- Job: takes a servo motor's torque to the hollow input of a robot's base reducer.
- Datum: the input's flange face, 170 mm across, with six M8 threads on a 150 mm circle. A spigot of 119.97 mm stands 10 mm out of it.
- Driving pinion: module 3, 30 teeth, 20° pressure angle, axis 210 mm from the gear's. Its teeth run from 1 mm below the datum to 29 mm above.
- A fixed cable tube of 100 mm passes up the middle.
- Room: 346 mm across, and 34 mm high from the datum.
- Motor torque 35 N m, 88 N m at peak, either way; gear speed up to 820 rpm.
- Runs in grease. 400 a year.

A 210 mm centre distance at module 3 needs 140 teeth in all, so this gear has 110. The tips reach 336 mm and leave 5 mm to the wall.

The peak tooth force is 88 / 0.045 = 1.96 kN. It reverses with every move, so the gear is 16MnCr5, hobbed, case hardened and ground: hard flanks on a tough core. The teeth are 28 mm wide and lie wholly within the pinion's. Each is 0.12 mm thinner than half the pitch, for backlash.

The 120 mm bore centres on the spigot, has a 1 mm lead-in, and leaves 10 mm round the cable tube. Six M8 screws clamp the gear. Their heads sit in 15 mm counterbores, 9 mm deep, and end 1 mm below the face, so nothing turns proud in the grease room.

The part in CadQuery (millimetres):

```python
"""J1 gear."""

import math
import cadquery as cq

LEAD = 1
CLEARANCE = {3: 3.4, 4: 4.5, 5: 5.5, 6: 6.6, 8: 9, 10: 11, 12: 13.5, 16: 17.5}
COUNTERBORE = {4: 8.5, 5: 9.5, 6: 11, 8: 15, 10: 18, 12: 20, 16: 30}
BACKLASH = 0.12
J1_MODULE = 3
J1_GEAR_TEETH = 110
J1_GEAR_WIDTH = 28
J1_GEAR_BORE = 120
SCREW_D, SCREW_GRIP, SCREW_CIRCLE, SCREW_COUNT = 8, 19, 150, 6


def polar(radius, angle):
    return radius * math.cos(math.radians(angle)), radius * math.sin(math.radians(angle))


def half_tooth(module, teeth, radius):
    """Half the angle that an involute tooth of 20 degrees takes up at that radius."""
    pitch, pressure = module * teeth / 2, math.radians(20)
    roll = math.acos(min(pitch * math.cos(pressure) / radius, 1))
    return math.degrees((math.pi * module / 2 - BACKLASH) / (2 * pitch) + math.tan(pressure) - pressure - math.tan(roll) + roll)


def spur(module, teeth):
    """A spur gear's outline, with a tooth on +x."""
    pitch = module * teeth / 2
    flank = [(r, half_tooth(module, teeth, r)) for r in (pitch - 1.25 * module, pitch, pitch + module)]
    profile = cq.Workplane("XY")
    for k in range(teeth):
        angle = 360 * k / teeth
        root, middle, tip = [polar(r, angle - a) for r, a in flank]
        profile = profile.lineTo(*root) if k else profile.moveTo(*root)
        profile = profile.threePointArc(middle, tip)
        root, middle, tip = [polar(r, angle + a) for r, a in flank]
        profile = profile.lineTo(*tip).threePointArc(middle, root)
    return profile.close()


gear = (
    spur(J1_MODULE, J1_GEAR_TEETH)
    .extrude(J1_GEAR_WIDTH)
    .faces(">Z")
    .workplane(origin=(0, 0, J1_GEAR_WIDTH))
    .hole(J1_GEAR_BORE)
)

# a lead-in at the mouth of the bore
gear = gear.edges(cq.selectors.NearestToPointSelector((0, 0, 0))).chamfer(LEAD)

# clearance holes through the grip, counterbored for the heads
gear = (
    gear.faces(">Z")
    .workplane(origin=(0, 0, J1_GEAR_WIDTH))
    .polarArray(SCREW_CIRCLE / 2, 0, 360, SCREW_COUNT)
    .cboreHole(CLEARANCE[SCREW_D], COUNTERBORE[SCREW_D], J1_GEAR_WIDTH - SCREW_GRIP)
)

result = gear
```
